- Half of a toy robot's upper arm, split lengthwise; the other half meets it at z 0, takes the heads of the two 2.6 × 8 thread-forming screws, and has a seat at z −1 for the upper screw's boss, which stands 1 mm past the seam. The same piece serves both arms: 200,000 a year.
- Datum: the shoulder pivot, along x; y up the arm, z across it.
- Shoulder cap: faces at x ±12.15, each with an 8.25 bore at least 6 deep; its opening leaves z ±9.65.
- Elbow pivot along z at y −47. The forearm's barrel is 20 across, ends at z ±9.85 and has an 8.25 bore.
- A rubber ring, 8 × 1.5, lies at each end of both pivots and must be squeezed to 1.15. Each then holds 0.12 N m.
- The forearm's stop lug reaches 13.5 from the elbow, is 20° wide and 6 thick, and must end the bend at 0 and 60°.
- Posed by hand, indoors.

The rings do the holding, so the arm's main job is to keep their gaps at 1.15 without adjustment. At the shoulder the arm's flanks lie at x ±11. At the elbow the inside of the cheek lies 11 mm from the seam. The half pin there, about 8 mm thick, ends exactly on the seam against its twin, and a screw down its middle clamps the two: tightening can't squeeze the rings further.

At the shoulder, half-round stubs of 7.9 mm reach 5.5 mm beyond each flank. The two halves make full journals when closed, and their ends are chamfered to find the bores.

The shell is moulded ABS with 2 mm walls, 9.5 deep at the top to pass the cap's opening, and 13 at the cuff to enclose the barrel. An arc-shaped opening in the cuff gives the lug its 60° and stops it at both ends. A second screw, 8 mm below the shoulder pivot, closes the upper end.

The model, in CadQuery:

```python
"""Upper arm nut half."""

import math
import cadquery as cq

WALL = 2.0
SHELL = 2.2
DRAFT = 0.7
PILOT = 2.05                                  # holes for a 2.6 thread-forming screw
NUT_BOSS = 5.2
LAND = 2.8                                    # the straight part of a hole; the rest has draft
JOURNAL = 8.0
UPPER_ARM, BEND_RANGE = 47, 60
ARM_HALF, ARM_DEEP, CUFF_HALF = 9.5, 11, 13
BARREL_R = 10
LUG_R, LUG_HALF = 13.5, 10                    # the elbow's stop: radius, half its angle
UPPER_SCREW = (0, -8, -1)


def sin(degrees):
    return math.sin(math.radians(degrees))


def cos(degrees):
    return math.cos(math.radians(degrees))


def tan(degrees):
    return math.tan(math.radians(degrees))


def polar(radius, angle, centre=(0, 0)):
    return (centre[0] + radius * cos(angle), centre[1] + radius * sin(angle))


def crossed(section, profile, wall):
    """A convex body with one outline along Y and another along X, `wall` inside its surface."""
    front = cq.Workplane("XZ").polyline(section).close()
    flank = cq.Workplane("YZ").polyline(profile).close()
    if wall:
        front, flank = front.offset2D(-wall), flank.offset2D(-wall)
    return front.extrude(80, both=True).intersect(flank.extrude(80, both=True))


def post(at, d, z0, z1, draft=DRAFT):
    """A drafted cylinder: d across at z0, it narrows toward z1; with a negative draft it widens."""
    high = z1 - z0
    return cq.Workplane(obj=cq.Solid.makeCone(d / 2, d / 2 - high * tan(draft), high, cq.Vector(at[0], at[1], z0)))


def pilot(at, mouth, end):
    """A tapering pilot hole with a lead-in."""
    r = PILOT / 2
    return (
        cq.Workplane("XZ")
        .polyline([
            (0, mouth - 1), (r + 0.4, mouth - 1), (r + 0.4, mouth), (r, mouth + 0.4),
            (r, mouth + LAND), (r - (end - mouth - LAND) * tan(DRAFT), end), (0, end),
        ])
        .close()
        .revolve(360, (0, 0, 0), (0, 1, 0))
        .translate((at[0], at[1], 0))
    )


def sector(radius, start, end, centre=(0, 0)):
    return [centre, *(polar(radius, start + (end - start) * k / 4, centre) for k in range(5))]


ELBOW = (0, -UPPER_ARM)
LUG_ANGLE = 90 + BEND_RANGE / 2


def upper_arm_skin(wall):
    """The arm's outer body, `wall` inside its surface; its flanks run on past the parting plane."""
    deep, cuff, top, end = ARM_DEEP, CUFF_HALF + 0.3, -25, ELBOW[1] + 6
    arm = crossed(
        [(-deep - 0.07, -5), (deep + 0.07, -5), (deep - 0.13, ARM_HALF), (-deep + 0.13, ARM_HALF)],
        [(-32, -5), (ARM_HALF + 0.125, -5), (ARM_HALF - 0.1, 4), (4, ARM_HALF), (-32, ARM_HALF)],
        wall,
    ).edges("not <Z").fillet(2.5 - wall)
    sleeve = crossed(
        [(-cuff - 0.1, -5), (cuff + 0.1, -5), (cuff - 0.2, 10), (10, CUFF_HALF), (-10, CUFF_HALF), (-cuff + 0.2, 10)],
        [(end - 0.1, -5), (top + 0.15, -5), (top - 0.39, CUFF_HALF), (end + 0.26, CUFF_HALF)],
        wall,
    )
    slab = (
        cq.Workplane("XY", origin=(0, ELBOW[1] + 3.15, -1.4))
        .rect(1.4, 7.7)
        .offset2D(7 - wall)
        .extrude(CUFF_HALF - wall + 1.4, taper=1)
    )
    return arm.union(sleeve).union(slab)


y, gap = ELBOW[1], CUFF_HALF - WALL - 0.02

# the half shell
above = cq.Workplane("XY").box(100, 200, 50, centered=(True, True, False))
half = upper_arm_skin(0).intersect(above).cut(upper_arm_skin(WALL))

# Bosses and ribs that stand on the shell's inner face.
spread = 2 * 15 * tan(DRAFT)
ribs = (
    cq.Workplane("XY", origin=(10, y + 9, 0))
    .rect(8, 4)
    .workplane(offset=15)
    .rect(8 + spread, 4 + spread)
    .loft(ruled=True)
    .mirror("YZ", union=True)
)
boss = post(UPPER_SCREW, NUT_BOSS, UPPER_SCREW[2], 15, -DRAFT)
half = half.union(boss.union(ribs).intersect(upper_arm_skin(WALL / 2)))

# room for the elbow's barrel, its stop and the forearm
lug_room = (
    cq.Workplane("XY", origin=(0, 0, -0.5))
    .polyline(sector(LUG_R + 0.7, 180 - LUG_ANGLE - LUG_HALF, LUG_ANGLE + LUG_HALF, ELBOW))
    .close()
    .offset2D(0.06, "intersection")
    .extrude(gap, taper=DRAFT)
)
opening = cq.Workplane("XY", origin=(0, y - 4.5, -0.5)).rect(17, 9).extrude(gap + 0.49, taper=DRAFT)
half = half.cut(post(ELBOW, 2 * BARREL_R + 0.9, -1, gap)).cut(lug_room).cut(opening)

# the elbow's journal, and half pins with slightly coned ends at the shoulder
r, edge, start, stop = (JOURNAL - 0.1) / 2, 0.9, ARM_DEEP - 1.7, ARM_DEEP + 5.5
spindles = (
    cq.Workplane("XY")
    .polyline([
        (start, 0), (start + r / 20, r - edge), (start + r / 20 + edge, r),
        (stop - r / 20 - edge, r), (stop - r / 20, r - edge), (stop, 0),
    ])
    .close()
    .revolve(180, (0, 0, 0), (1, 0, 0))
    .mirror("YZ", union=True)
)
half = half.union(post(ELBOW, JOURNAL - 0.2, 0, gap + 0.5, -DRAFT)).union(spindles)

# pilots, cored down to the wall
half = half.cut(pilot(UPPER_SCREW, UPPER_SCREW[2], ARM_HALF - SHELL - 0.1))
half = half.cut(pilot(ELBOW, 0, CUFF_HALF - SHELL - 0.1))

result = half
```
